The laboratory cabinet needs a coloured trim round its front and both sides at two levels, under the base plate and under the shelf. We want one part for both, so 80 a year.

Datum: the plate's underside, middle of the front edge; x right, y rearward. Each plate is 860 x 760 mm with R20 corners, and the trim is flush with it. Fixing holes lie at (±340, 22), (±408, 130) and (±408, 630); the lower level uses M5 button heads from below, the upper one M6. Frame tubes begin 40 mm inside the outline, and the trim must slide on from the front past them. Below the upper plate, the next skin starts at 51 mm. Below the lower plate, rubber feet start at 52 mm. A separate strip, 783 mm long, closes the middle of the rear. It carries only its own weight, indoors, with wet mopping.

One strip of 1.2 mm DC01 steel, laser cut, flanged, rolled at the corners and powder coated, wraps front and sides without a seam. Its blank is about 2.42 m long, so it still comes out of a 2.5 m sheet.

The height is 50 mm: 1 mm short of the skin below the shelf, and 2 mm short of the feet. The top flange reaches 34 mm inward. That takes in the screw line at 22 mm and stays 6 mm off the frame tubes. The flanges stop 45 mm from each corner, which leaves plain sheet for rolling the R20 corners afterwards.

At the rear the ends turn in by 38 mm. With the tubes at 40 mm, the band slides on from the front with 2 mm to spare. The six holes are 6.6 mm: clearance for M6, yet well covered by an M5 button head 9.5 mm across. So one part serves both levels.

The model, in CadQuery:

```python
"""Band. z = 0 is its lower edge; the plate's underside, the brief's datum, lies at z = 50."""

import cadquery as cq

WIDTH, DEPTH, CORNER = 860, 760, 20
SKIN = 1.2
BAND = 50  # height of plinth and waist
FLANGE, SCREW_LINE = 34, 22  # the skins' flanges and their screws, from the outline
FLANGE_END, RETURN = 45, 38  # where flanges end and rear returns reach, from a corner
SKIN_SCREW_X, SKIN_SCREW_Y = 340, 250  # from the middle of a face
EX, EY, EZ = cq.Vector(1, 0, 0), cq.Vector(0, 1, 0), cq.Vector(0, 0, 1)


def flange(plane, length, high, t):
    """A flange on an edge. plane: on the corner of the outer faces, x out to that edge, y along the fold."""
    return (
        cq.Workplane(plane)
        .moveTo(-2 * t - 0.5, 0)
        .lineTo(-2 * t, 0)
        .tangentArcPoint((0, 2 * t), relative=False)
        .lineTo(0, high)
        .lineTo(-t, high)
        .lineTo(-t, 2 * t)
        .tangentArcPoint((-2 * t, t), relative=False)
        .lineTo(-2 * t - 0.5, t)
        .close()
        .extrude(length / 2, both=True)
    )


def inset_flange(body, middle, length, out, fold, high, t):
    """A flange on part of an edge, with a relief at each end."""
    plane = cq.Plane(origin=middle, xDir=out, normal=out.cross(fold))
    body = body.cut(cq.Workplane(plane).box(4 * t, 2 * t + 0.2, length + 3 * t))
    for s in (-1, 1):
        relief = cq.Workplane(plane).workplane(offset=s * (length + 1.5 * t) / 2).box(6 * t, 2 * t + 0.2, 1.5 * t)
        body = body.cut(relief)
    return body.union(flange(plane, length, high, t))


FRONT_SCREWS = [(s * SKIN_SCREW_X, SCREW_LINE) for s in (-1, 1)]
SIDE_SCREWS = [(s * (WIDTH / 2 - SCREW_LINE), DEPTH / 2 + k * SKIN_SCREW_Y) for s in (-1, 1) for k in (-1, 1)]
PANEL_SCREWS = FRONT_SCREWS + SIDE_SCREWS


def wrap(high, folds):
    """Front and both sides in one sheet with round corners; folds: (z, way) of its rows of flanges."""
    w = WIDTH / 2
    middle = cq.Workplane("XY", origin=(0, DEPTH / 2, 0))
    inside = (
        middle.box(WIDTH - 2 * SKIN, DEPTH - 2 * SKIN, high, centered=(True, True, False))
        .edges("|Z")
        .fillet(CORNER - SKIN)
    )
    rear = cq.Workplane("XY", origin=(0, DEPTH, 0)).box(
        WIDTH - 2 * RETURN, 2 * CORNER, high, centered=(True, True, False)
    )
    body = (
        middle.box(WIDTH, DEPTH, high, centered=(True, True, False))
        .edges("|Z")
        .fillet(CORNER)
        .cut(inside)
        .cut(rear)
    )
    for z, out in folds:
        body = inset_flange(body, (0, 0, z), WIDTH - 2 * FLANGE_END, out, EY, FLANGE, SKIN)
        for s in (-1, 1):
            body = inset_flange(body, (s * w, DEPTH / 2, z), DEPTH - 2 * FLANGE_END, out, EX * -s, FLANGE, SKIN)
    return body


band = wrap(BAND, [(BAND, EZ)])
band = band.cut(cq.Workplane("XY").pushPoints(PANEL_SCREWS).circle(6.6 / 2).extrude(BAND))

result = band
```
